- Holds a servo's output horn still in a prosthetic hand, so that the servo's body and the thumb on it swing 90° instead.
- Datum: centre of the horn's top face; x to the thumb side, y to the palm, z to the fingertips.
- The output axis points along (−0.16, 0.20, 0.97). The horn's hub is 7.2 mm across. Its arm is 4 mm wide and 1.5 mm thick, flush with the top, and points along (−0.17, −0.97, 0.17), with a 2 mm screw 9.5 mm out.
- The servo's collar, 11.6 mm across, turns 4.2 mm below the horn's top face, its case 8.2 mm below. A gear cover as high as the collar reaches 9.4 mm from the axis, and always stays on the side away from the horn's arm.
- The hand's frame offers a flat at y −18.1, with an M3 screw through it along y at x −0.4, z 2.8, and a lip 2 mm high at x −4.1.
- With the hand's back cover off, a USB plug needs the room below z −0.3 wherever y is under −13.7.
- Loads: 230 N mm about the axis, and 20 N pulling away from the frame.
- It comes off for servo changes. 40 a year.

Two faces at an odd angle have to be joined: the horn's, leaning about 15°, and the frame's flat. A print gets that angle for nothing, while milling it would need a tilted set-up. The stress allows ABS: 230 N mm bends the 8.6 × 3.8 mm bar, less the horn's slot, to about 5 MPa.

The horn drops into a bed from above. A slot 4.2 mm wide holds its arm on both sides and takes the torque, and a 7.4 mm hole clears the hub with 1.7 mm of wall round it. The horn's end screw bites into a 1.6 mm pilot, and a small boss below gives it 4.6 mm of length. The bar's underside stays 0.4 mm above the turning collar.

At the other end a square foot sits on the frame's flat. Its side lies 0.15 mm from the lip, which keeps it from turning round the single M3 screw. That screw runs into a heat-set insert 5 mm long, since the joint is reopened for service. The arm prints with the bed upward, on supports, since the small boss reaches 2.3 mm below the bar. They must be cleaned off the underside, or their stubs rub on the collar.

CAD program (build123d, mm):

```python
"""Thumb arm. Holds the thumb servo's horn still, so that the servo swings itself and the thumb.

The origin lies on the output axis, 33.4 mm below the horn's top face; z runs up that axis, and the horn's arm along -y.
THUMB_AT, ARM_FOOT, ARM_SCREW and all that is placed by on_frame are in the hand's coordinates, in which the centre of the horn's top face is (33.8, 18.6, 56.3).
"""

import math
from build123d import *

PILOT = 1.6
M3_CLEAR = 3.2
INSERT_D = 4
INSERT_L = 5
LEAD_IN = 0.3
MICRO = dict(length=22.8, width=12.2, ears=32.3, along=27.8, across=0, hole=2.2, up=6.8, down=15.9, axis=6.1, collar=11.6, collar_h=4, gear=5.6, spline=4.8, teeth=21, spline_h=3, screw=2, arm_t=1.5, stub=5)
HORN_WALL = 1.2
HORN_ARM_R = 2
THUMB_HORN = 9.5  # axis to the screw in the arm's tip
THUMB_AT, THUMB_LEAN = (39, 12, 24), (-11.5, -9, -10)
THUMB_FLOOR = 2.5
ARM_FOOT, ARM_SCREW = ((29.7, 37.4), (0.5, 6.5), (56, 62.3)), (33.4, -4.7, 59.1)
CUT = Mode.SUBTRACT
Y = Vector(0, 1, 0)
Z = Vector(0, 0, 1)
HERE = Location()


def polar(r, angle):
    return r * math.cos(math.radians(angle)), r * math.sin(math.radians(angle))


def point(place, *p):
    return (place * Pos(*p)).position


def way(place, v):
    return point(place, *v) - place.position


def aim(start, along):
    """A place at start whose z axis runs along."""
    return Plane(origin=start, z_dir=along).location


def collar_top(servo):
    return servo["up"] + servo["collar_h"]


def horn_top(servo):
    return collar_top(servo) + servo["spline_h"] + HORN_WALL


THUMB = Pos(*THUMB_AT) * Rot(THUMB_LEAN[0], 0, 0) * Rot(0, THUMB_LEAN[1], 0) * Rot(0, 0, THUMB_LEAN[2])
EAR_Z = THUMB_FLOOR + MICRO["down"]
ARM_INSERT = aim((ARM_SCREW[0], ARM_FOOT[1][0], ARM_SCREW[2]), -Y)


def outline(*corners):
    """A sketch drawn anticlockwise like a belt: (u, v) is a sharp corner, (u, v, r) the centre of an arc, hollow if r < 0."""
    wheels = [(Vector(c[0], c[1]), c[2] if len(c) > 2 else 0) for c in corners]
    pairs = list(zip(wheels, wheels[1:] + wheels[:1]))
    normals = [math.degrees(math.atan2((b - a).Y, (b - a).X) - math.acos((r - s) / (b - a).length)) for (a, r), (b, s) in pairs]
    edges = []
    for k, ((a, r), (b, s)) in enumerate(pairs):
        before, after = normals[k - 1], normals[k]
        if r:
            turn = (after - before) % 360 - (360 if r < 0 else 0)
            edges.append(Edge.make_three_point_arc(*(a + Vector(*polar(r, before + turn * t)) for t in (0, 0.5, 1))))
        edges.append(Edge.make_line(a + Vector(*polar(r, after)), b + Vector(*polar(s, after))))
    return Face(Wire(edges))


def slab(sketch, between, mode=Mode.ADD, plane=Plane.YZ, at=HERE):
    """Extrudes a sketch between two offsets of its plane."""
    place = at * plane.offset(min(between)).location
    extrude(sketch.moved(place), amount=max(between) - min(between), dir=way(place, Z), mode=mode)


def block(xs, ys, zs, mode=Mode.ADD, at=HERE):
    with Locations(at * Pos(min(xs), min(ys), min(zs))):
        Box(*(max(s) - min(s) for s in (xs, ys, zs)), align=Align.MIN, mode=mode)


def boss(start, along, length, r, mode=Mode.ADD, at=HERE):
    with Locations(at * aim(start, along)):
        Cylinder(r, length, align=(Align.CENTER, Align.CENTER, Align.MIN), mode=mode)


def turned(profile, mode=Mode.ADD, at=HERE):
    """Revolves a profile (r, z) about the z axis of a place."""
    revolve(outline(*profile).moved(at * Plane.XZ.location), Axis(at.position, way(at, Z)), mode=mode)


def bore(start, along, depth, d, at=HERE, through=False, lead=LEAD_IN):
    """A hole with a lead-in chamfer, at both ends if it goes through."""
    r = d / 2
    far = [(r, depth - lead), (r + lead, depth)] if through else [(r, depth)]
    turned([(0, 0), (r + lead, 0), (r, lead), *far, (0, depth)], CUT, at * aim(start, along))


low, top, hub = EAR_Z + collar_top(MICRO) + 0.4, EAR_Z + horn_top(MICRO), MICRO["spline"] / 2 + HORN_WALL
bed, on_frame = top - MICRO["arm_t"], THUMB.inverse()
with BuildPart() as part:
    boss((0, 0, low), Z, bed - low, hub + 1.8)
    block((-3.9, 4.7), (-20, -4), (low, top))
    block((-3.9, 4.7), (-5, -2.5), (low, bed))
    block(*ARM_FOOT, at=on_frame)
    block((20, 50), (-20, ARM_FOOT[1][0]), (40, 80), CUT, on_frame)
    block((20, ARM_FOOT[0][0] + 0.15), (-20, 2.8), (40, 80), CUT, on_frame)  # lies against the frame's lip
    block((20, 50), (-20, 4.9), (40, 56), CUT, on_frame)  # way for a USB plug, with the back cover off
    boss((0, -THUMB_HORN, bed), -Z, 4.6, 2.4)
    slab(outline((0, 0, HORN_ARM_R + 0.1), (0, -THUMB_HORN, HORN_ARM_R + 0.1)), (bed, top + 3), CUT, Plane.XY)
    bore((0, 0, bed), -Z, bed - low, 2 * hub + 0.2)
    bore((0, -THUMB_HORN, bed), -Z, 4.6, PILOT)
    boss((0, 0, 0), -Z, INSERT_L, INSERT_D / 2, CUT, on_frame * ARM_INSERT)
    boss((0, 0, 0), -Z, INSERT_L + 1, M3_CLEAR / 2, CUT, on_frame * ARM_INSERT)

result = part.part
```
